Between a solder feeder and its needle we need a rigid tube; call it the nozzle. Distances run forward from the front face of the feeder's cheek, a 1.5 sheet with a 6.2 hole.

A wire guide reaches through the cheek with 6.5 mm of M6 thread. The nozzle must pull that guide tight, so that the two clamp the cheek. The needle seats 50 ahead on its 6 mm shoulder. It has an M4 tail, 5 long, with no thread on the last 1.1 before the shoulder. A PTFE liner, 3 outside, runs from the guide to the needle's tail.

From 22 to 32 ahead the nozzle passes through a window, where it must stay under 8 across. Flux fumes and a 380 °C iron are close by, and wire is pushed through with 12 N, and 20 N at the peak. We need 400 a year.

Flux attacks plain steel and heat softens plastic, so this is 303 stainless, turned from 10 mm bar.

The rear 11.5 mm keeps the full 10 diameter, which leaves 2 mm of wall round the M6 thread, 1.5 at the flats, and a face to press on the cheek. A cone then brings it down to 7, well before the window. The last 4 mm taper to 6, flush with the needle's shoulder.

Both ends are relieved, because no male thread is full right up to its shoulder. The M4 end is bored 4.1 for 1.3 deep and the M6 end 6.2 for 0.5. So the needle seats on its shoulder and the guide really clamps the cheek.

Beyond the M6 hole the bore is 3.3, which passes the 3 mm liner freely. Two flats, 9 across and 8 long, take a spanner at the rear.

The model, in CadQuery:

```python
"""Nozzle, drawn upright: z = 0 is its rear face, on the cheek, and up is forward."""

import math
import cadquery as cq

PITCH = {3: 0.5, 4: 0.7, 5: 0.8, 6: 1.0, 8: 1.25}
TAP_DRILL = {3: 2.5, 4: 3.3, 5: 4.2, 6: 5.0, 8: 6.8}
DRILL_POINT = 140

NOZZLE_L, NOZZLE_FLATS, NOZZLE_FLATS_L = 50, 9, 8  # lengths
NOZZLE_OUTLINE = [(9.2, 0), (10, 0.4), (10, 11.5), (7, 13), (7, NOZZLE_L - 4), (6, NOZZLE_L)]

GUIDE_DRILL_L = 8 + math.ceil(3 * PITCH[6])
GUIDE_POINT_L = (TAP_DRILL[6] - TAP_DRILL[4]) / 2 / math.tan(math.radians(DRILL_POINT / 2))
# the 6.2 and 4.1 reliefs take the run-outs of the needle's and the guide's threads
NOZZLE_BORE = [
    (6.2, 0), (6.2, 0.5),
    (6, 0.5), (6, 8),
    (TAP_DRILL[6], 8), (TAP_DRILL[6], GUIDE_DRILL_L),
    (TAP_DRILL[4], GUIDE_DRILL_L + GUIDE_POINT_L), (TAP_DRILL[4], NOZZLE_L - 6.5),
    (4, NOZZLE_L - 6.5), (4, NOZZLE_L - 1.3),
    (4.1, NOZZLE_L - 1.3), (4.1, NOZZLE_L),
]


def spin(outline):
    """Revolves (diameter, distance) points about z."""
    points = [(0, outline[0][1]), *((d / 2, z) for d, z in outline), (0, outline[-1][1])]
    return cq.Workplane("XZ").polyline(points).close().revolve(360, (0, 0, 0), (0, 1, 0))


# Two flats on a piece that is turned about z
two_flats = (
    cq.Workplane("XY")
    .pushPoints([(-NOZZLE_FLATS, 0), (NOZZLE_FLATS, 0)])
    .rect(NOZZLE_FLATS, 2 * NOZZLE_FLATS)
    .extrude(NOZZLE_FLATS_L)
)

nozzle = spin(NOZZLE_OUTLINE).cut(two_flats).cut(spin(NOZZLE_BORE))

result = nozzle
```
